A braking resistor must open for good if its drive fails and leaves it on 850 V. This part is the break point, in series with the winding.

- Position, from the centre of the mica carrier (y along, z up): a pocket between two cards, 0.5 high, 36 wide, centred on z = 0, from y = 76.2 to 83. Beyond y = 83 the space is open until quartz sand is poured in, after the part is fitted.
- The last turn of the winding crosses just outside the cards near y = 76 and is the source of heat.
- Two steel hooks, 4 mm long, centred at x = ±10.5, y = 88.5, z = 0.75, are crimped on its ends.
- In normal duty it reaches about 330 °C and must hold, at 1 A and in pulses of 4.25 A. It should open by about 450 °C.

One per resistor, 20,000 a year.

The window between 330 and 450 °C picks the metal: zinc melts at 420 °C. As drawn wire of 0.4 mm it fits the 0.5 mm pocket, and it has room there to bead up and part.

It is bent as a hairpin 21 mm wide, with its bow at y = 76.6, close under the last turn. The winding's heat therefore decides when it opens. Its own heating hardly counts: 49 mm of this wire has about 0.05 ohm when hot, which makes 0.9 W at 4.25 A.

Each leg leaves the pocket and steps up by 0.75 mm over a length of 2.5 mm, to lie at the height of the hooks. It ends at y = 91, half a millimetre beyond the hook. The bends are R1, which a wire former makes in one pass.

CAD program (OpenSCAD, mm):

```openscad
// Fusing link. The break point: zinc, which melts at 420 C and has room to bead up. The rated duties take it to 330 C.
//
// It opens from about 335 W, and after 18 s on a shorted brake transistor. The arc dies in the narrow pocket or in the sand
// between the hooks, with the whole winding in series.

$fn = 96;

OHMS = 200;
LENGTH = 216;
SEAL_T = 5;  // depth of each seal
MICA_T = 0.5;
PLATE_T = 1;
BOX_L = LENGTH - 2 * (SEAL_T + PLATE_T);
CARD_T = 0.7;
NECK_W = 47;
BAY_L = 19;
PACK = 2 * CARD_T + MICA_T;
BAY_Y = BOX_L / 2 - BAY_L;
LEAD_X = 10.5;
BRIDGE_L = 11;
BRIDGE_Y = BAY_Y + BRIDGE_L / 2;
RESISTIVITY = 1.09e-3;  // NiCr 80/20, ohm mm
WIRE_D = 0.35;
PITCH = 0.88;
WIRE_R = 1;
ON_CARD = (PACK + WIRE_D) / 2;
WIRE_L = OHMS / RESISTIVITY * PI * pow(WIRE_D, 2) / 4;  // 17.6 m
EDGE_R = norm([ON_CARD, PITCH / 4]);  // of a turn round the carrier's edge
TURNS = round(WIRE_L / (2 * (NECK_W + PI * EDGE_R)));  // 174
WOUND_L = TURNS * PITCH;
RUN_D = 0.4;  // the link's wire
RAMP = 2.5;  // length of its steps up to the hooks
UNDER_BRIDGE = (PACK - RUN_D) / 2;
RUN_END = BRIDGE_Y + RAMP;

function unit(v) = v / norm(v);

// A hairpin from one hook to the other.
leg = [[RUN_END, UNDER_BRIDGE], [BAY_Y + RAMP, UNDER_BRIDGE], [BAY_Y, 0], [WOUND_L / 2, 0]];
link_path = [
    for (p = leg) [-LEAD_X, p[0], p[1]],
    for (i = [len(leg) - 1 : -1 : 0]) [LEAD_X, leg[i][0], leg[i][1]]
];

// Stations [point, direction] round the bend at b, between a and c.
function bend(a, b, c, r) =
    let (
        d1 = unit(b - a),
        d2 = unit(c - b),
        turn = acos(d1 * d2),
        inward = unit(d2 - d1 * cos(turn)),
        start = b - d1 * r * tan(turn / 2),
        steps = ceil(turn / 360 * $fn)
    )
    [for (i = [0 : steps])
        let (f = turn * i / steps)
        [start + r * (sin(f) * d1 + (1 - cos(f)) * inward), cos(f) * d1 + sin(f) * inward]];

// Round wire along a polyline with filleted corners; no part of it may run vertically.
module wire(path, diameter, radius) {
    last = len(path) - 1;
    stations = [
        [path[0], unit(path[1] - path[0])],
        for (i = [1 : last - 1]) each bend(path[i - 1], path[i], path[i + 1], radius),
        [path[last], unit(path[last] - path[last - 1])]
    ];
    n = $fn;
    points = [
        for (s = stations)
            let (side = unit(cross(s[1], [0, 0, 1])), up = cross(side, s[1]))
            for (i = [0 : n - 1])
                s[0] + diameter / 2 * (cos(360 * i / n) * side + sin(360 * i / n) * up)
    ];
    end = (len(stations) - 1) * n;
    faces = [
        [for (i = [n - 1 : -1 : 0]) i],
        for (k = [0 : n : end - n], i = [0 : n - 1])
            let (j = (i + 1) % n)
            [k + i, k + j, k + n + j, k + n + i],
        [for (i = [0 : n - 1]) end + i]
    ];
    polyhedron(points = points, faces = faces, convexity = 4);
}

wire(link_path, RUN_D, WIRE_R);
```
